In a two-armed rehabilitation robot this part houses the drive that lifts one shoulder and stands on two runner blocks below it. From the drive's axis and output face: the drive needs a seat for a 65 × 10 mm bearing, a 75 mm bore behind it, a rim 36 mm back, six M3 threads and a 3 mm dowel on an 81 mm circle, and a notch at the bottom for its lead; in the 4 mm lip before the bearing a 5 mm stop pin, 27.5 mm from the axis, swings 22° to either side of straight down; the runner blocks lie against the plane of that rim, 150 and 190 mm below the axis, each with M4 threads in a 26 mm square. A balance spring pulls up to 400 N on an M8 post 201 mm below and 53 mm to the inner side, whose seat is 24 mm behind the output face, and from 60 to 116 mm below the axis, where the spring and the following bar of the shoulder's linkage swing past, the part may be only 42 mm wide. A plate that clamps the carriage in its place on the rails is screwed under the foot, 210 mm below the axis, with two M6 screws 44 mm apart and 27 mm behind the output face. A leaning patient bends it forward with 160 N m; ten left and ten right are needed a year.

Bearing seat and drive bore must be in line, so they are cut in one set-up from a 6061 block. The housing is 92 mm across, which leaves 8.5 mm round the bore for the M3 threads.

Below it an 18 mm thick leg runs down to the runner blocks, flush with the rim. Its waist is 40 mm wide, inside the space allowed, and is the weakest section: 160 N m over 40 × 18² / 6 = 2,160 mm³ is 74 MPa, about a quarter of yield. The foot widens to 60 mm for the eight M4 screws, whose heads sit in shallow counterbores.

The spring pulls on the inner side, which changes between left and right. An ear on both sides, 12 mm thick and tapped M8, makes one part serve both arms. The underside has two M6 threads.

The part in build123d (millimetres):

```python
"""Carriage."""

import math
from functools import cache
from typing import NamedTuple
from build123d import *

TRAVEL = {"elevation": (-10, 30), "protraction": (-25, 25), "rear": (-90, 110), "upper": (0, 138), "side": (-135, 77), "elbow": (-150, 0), "roll": (-93, 79)}
OVERRUN = 2  # from the controller's limit to the stop pin
GAP = 1  # between a housing and the link that it drives


class Drive(NamedTuple):
    """Sizes of one drive. z runs from the housing's output face toward the motor; +x is the side on which the leads leave."""

    name: str
    bearing: tuple  # crossed roller bearing: bore, outside, width, rollers' circle, roller
    lip: float  # under the bearing
    lip_bore: float
    boss: float  # of the driven link, and the hub's shoulder
    hub_screw: tuple  # thread, length, circle, head's seat below the face
    pilot: float  # centres the spring
    dowel: tuple  # of the driven link: diameter, length
    twist: tuple  # the two dowels that hold the spring and stop its twist: length, and their pockets in the gear flange
    stop: tuple  # pin's diameter, length, radius
    ring: tuple  # clamp ring: bore, thickness, gap for the encoder's reader
    spring: tuple  # outside, thickness, hub, bore of the rim, screw circle, slot, wrap of a slot, share of the waves
    flange: tuple  # gear flange: rim, room for its screws' heads, their length
    ball: tuple  # the gear flange's sealed bearing: bore, outside, width
    gear: tuple  # strain wave gear: size, ratio, outside, spline's width, screw circle, pitch circle, length, screws, their length
    flex: tuple  # flexspline's boss: outside, bore, thickness, screw circle, screws, thread, their length
    screw: float  # thread of the spring's rim, the spline and the housing
    head: str  # of those screws
    cup: tuple  # the link's cup: bore, outside, screw circle, height, length of its dowel
    brim: tuple  # motor plate: its seat over the spline's, brim, top
    motor: tuple  # diameter, length, pilot, shaft, screw circle, thread, length of the screws

    @property
    def z_ring(self): return self.lip + self.bearing[2]
    @property
    def z_skirt(self): return self.z_ring + self.ring[1]
    @property
    def z_spring(self): return self.z_skirt + 0.5 + RIM_RING
    @property
    def z_flange(self): return self.z_spring + self.spring[1]
    @property
    def z_ball(self): return self.z_flange + self.flange[0] + self.flange[1]
    @property
    def z_lip(self): return self.z_ball + self.ball[2]
    @property
    def z_flex(self): return self.z_lip + BALL_LIP
    @property
    def z_top(self): return self.z_flex + self.gear[6]
    @property
    def z_spline(self): return self.z_top - self.gear[3]
    @property
    def z_brim(self): return self.z_spline + self.brim[0]
    @property
    def z_hat(self): return self.z_top + self.flange[1] + 0.2
    @property
    def z_motor(self): return self.z_hat + self.brim[2]
    @property
    def z_hub(self): return self.lip - RECESS
    @property
    def z_dowel(self): return self.z_flange + TWIST_REACH - self.twist[0]
    @property
    def rim_dowel_hole(self): return max(tight([self.screw]), 2)  # no reamer is smaller
    @property
    def lead_r(self): return self.cup[0] / 2 + 1.5
    @property
    def spline_angles(self): return spaced(self.gear[7], 180 / self.gear[7])
    @property
    def flex_angles(self): return spaced(self.flex[4], 180 / self.flex[4])


SHOULDER = Drive("Shoulder", (40, 65, 10, 52, 3.8), 4, 53, 47, (4, 35, 25, 10), 12, (4, 10), (16, 4.7), (5, 14, 27.5), (57, 3, 12), (70, 8, 33, 59, 64.5, 2.3, 230, 1), (2.5, 2, 10), (35, 44, 5),
                 (20, 100, 70, 6, 62, 50.8, 14, 12, 12), (32, 16, 3, 24, 8, 4, 8), 3, "Button", (75, 87, 81, 36, 10), (2.5, 3, 4), (60, 28, 22, 8, 34, 3, 8))
RECESS = 1.5
LEAD_IN = 0.5
RIM_RING = 1
BALL_LIP = 0.8
TWIST_REACH = 2
DOWEL_GRIP = {2: 0.01, 3: 0.02, 4: 0.02, 5: 0.02}
NIP = 0.15
SIX = (30, 90, 150, 210, 270, 330)
CUP_THREAD = 11.5
CUP_DOWEL = 60
LEAD_NOTCH = 5
CLEAR = {2: 2.4, 2.5: 2.9, 3: 3.4, 4: 4.5, 5: 5.5, 6: 6.6, 8: 9}  # ISO 273 medium
COUNTERBORE = {2: 4.4, 3: 6.5, 4: 8, 5: 10, 6: 11}
HOUSING_R = 46
CARRIAGE_FOOT, CARRIAGE_T, CARRIAGE_HALF, CARRIAGE_WAIST = 210, 18, 30, (20, 116)  # the waist leaves room for the spring and the following bar: half-width, to
CLAMP_PLATE_SCREW = 22
BALANCE_FOOT = (-201, -53)
EAR_R = 9
POST = (12.5, 7, 11, 10)
CELL = 40
BEAM_DROP = 170
RUNNER_SCREWS = 26
UP = (Align.CENTER, Align.CENTER, Align.MIN)
CUT = Mode.SUBTRACT


def polar(r, angle):
    return r * math.cos(math.radians(angle)), r * math.sin(math.radians(angle))


def round_of(d, angles):
    return Locations(*(polar(d / 2, a) for a in angles))


def tight(dowel):
    return round(dowel[0] - DOWEL_GRIP[dowel[0]], 2)


def spaced(count, first=0):
    return [first + 360 * k / count for k in range(count)]


def rod(d, z0, z1, mode=Mode.ADD):
    """A cylinder from z0 to z1 at each current location."""
    with Locations((0, 0, min(z0, z1))):
        Cylinder(d / 2, abs(z1 - z0), align=UP, mode=mode)


def bore(d, z0, z1):
    rod(d, z0, z1, CUT)


def outline(points, plane=Plane.XY):
    """A sketch through points (u, v), or (u, v, radius) at a rounded corner."""
    area = sum(p[0] * q[1] - q[0] * p[1] for p, q in zip(points, [*points[1:], points[0]]))
    with BuildSketch() as sketch:
        Polygon(*(p[:2] for p in (points if area > 0 else points[::-1])), align=None)
        for p in points:
            if len(p) > 2 and p[2]:
                fillet(sketch.vertices().sort_by_distance((p[0], p[1], 0))[0], p[2])
    return plane * sketch.sketch


def both(half):
    """An outline that is symmetric about its first axis, from its upper half."""
    return [*half, *((p[0], -p[1], *p[2:]) for p in half[::-1])]


def keyhole(r, points, blend, z=0):
    """A sketch of a disc and a polygon that leaves it, blended where they meet."""
    with BuildSketch(Plane.XY.offset(z)) as sketch:
        Circle(r)
        add(outline(points))
        fillet([v for v in sketch.vertices() if abs(math.hypot(v.X, v.Y) - r) < 1e-4 and abs(v.Y) > 1e-4], blend)
    return sketch.sketch


def turned(points):
    """Revolves a section of (diameter, z) into the current part."""
    revolve(outline([(d / 2, z) for d, z in points], Plane.XZ), Axis.Z)


def span(joint):
    return TRAVEL[joint][1] - TRAVEL[joint][0]


@cache
def cup_room(drive, joint, stop_at, tails=(0,)):
    """What a link gives up to house a drive: lip, bearing seat, bore, screw and dowel holes, the lead's notch and the stop pin's slot."""
    cup, _, circle, rim, dowel = drive.cup
    od, floor, half = drive.bearing[1], drive.z_ring - NIP, span(joint) / 2 + OVERRUN
    with BuildPart() as room:
        turned([(0, -1), (drive.lip_bore, -1), (drive.lip_bore, drive.lip), (od, drive.lip), (od, floor - LEAD_IN), (od + 2 * LEAD_IN, floor), (cup, floor), (cup, rim - LEAD_IN), (cup + 2 * LEAD_IN, rim), (0, rim)])
        with round_of(circle, [tails[0] + a for a in SIX]):
            rod(drive.screw, rim - CUP_THREAD, rim)
        with round_of(circle, [tails[0] + a for a in (CUP_DOWEL, -CUP_DOWEL, 180 + CUP_DOWEL, 180 - CUP_DOWEL)[:2 * len(tails)]]):
            rod(tight([drive.screw]), rim - dowel / 2 - 1, rim)
        with round_of(2 * drive.lead_r, tails):
            rod(LEAD_NOTCH, drive.z_ring + 1, rim)
        with BuildSketch():
            with BuildLine(mode=Mode.PRIVATE) as arc:
                CenterArc((0, 0), drive.stop[2], stop_at - half, 2 * half)
            SlotArc(arc.edges()[0], drive.stop[0] + 0.6)
        extrude(amount=drive.lip)
    return room.part


RIM = SHOULDER.cup[3]
EAR_Z = 2 * POST[0] - GAP
RUNNER_HOLES = [(i * RUNNER_SCREWS / 2, j * RUNNER_SCREWS / 2) for i in (1, -1) for j in (1, -1)]
CARRIAGE_SCREWS = [(x + up * CELL / 2 - BEAM_DROP, y) for up in (1, -1) for x, y in RUNNER_HOLES]
UNDER_CARRIAGE = Plane(origin=(-CARRIAGE_FOOT, 0, RIM - CARRIAGE_T / 2), x_dir=(0, 0, 1), z_dir=(-1, 0, 0)).location


@cache
def make_carriage():
    """Houses the lifting drive; its foot is screwed to two runner blocks, and has an ear for the balance spring on either side.

    z = 0 is the drive's output face, and x points up; the drive is turned so that its leads leave downward.
    """
    (waist, low), (ear_x, ear_y), front = CARRIAGE_WAIST, BALANCE_FOOT, RIM - CARRIAGE_T
    with BuildPart() as carriage:
        rod(2 * HOUSING_R, 0, RIM)
        fillet(carriage.edges().group_by(Axis.Z)[0], 3)
        extrude(keyhole(HOUSING_R, both([(0, waist), (-low, waist, 12), (-low - 12, CARRIAGE_HALF, 6), (-CARRIAGE_FOOT, CARRIAGE_HALF)]), 12, front), CARRIAGE_T)
        ears = [(ear_x + 2 * EAR_R, CARRIAGE_HALF), (ear_x + EAR_R, CARRIAGE_HALF, 6), (ear_x + EAR_R, EAR_R - ear_y, 8), (-CARRIAGE_FOOT, EAR_R - ear_y, 8)]
        extrude(outline(both(ears), Plane.XY.offset(EAR_Z)), RIM - EAR_Z)
        with Locations((ear_x, ear_y), (ear_x, -ear_y)):
            bore(8, EAR_Z, RIM)
        with Locations(*CARRIAGE_SCREWS):
            bore(CLEAR[4], front, RIM)
            bore(COUNTERBORE[4], front, front + 2)
        with Locations(*(UNDER_CARRIAGE * Pos(0, way * CLAMP_PLATE_SCREW) for way in (1, -1))):
            bore(6, -13, 0)
        add(cup_room(SHOULDER, "elevation", 180, (180,)), mode=CUT)
    return carriage.part


result = make_carriage()
```
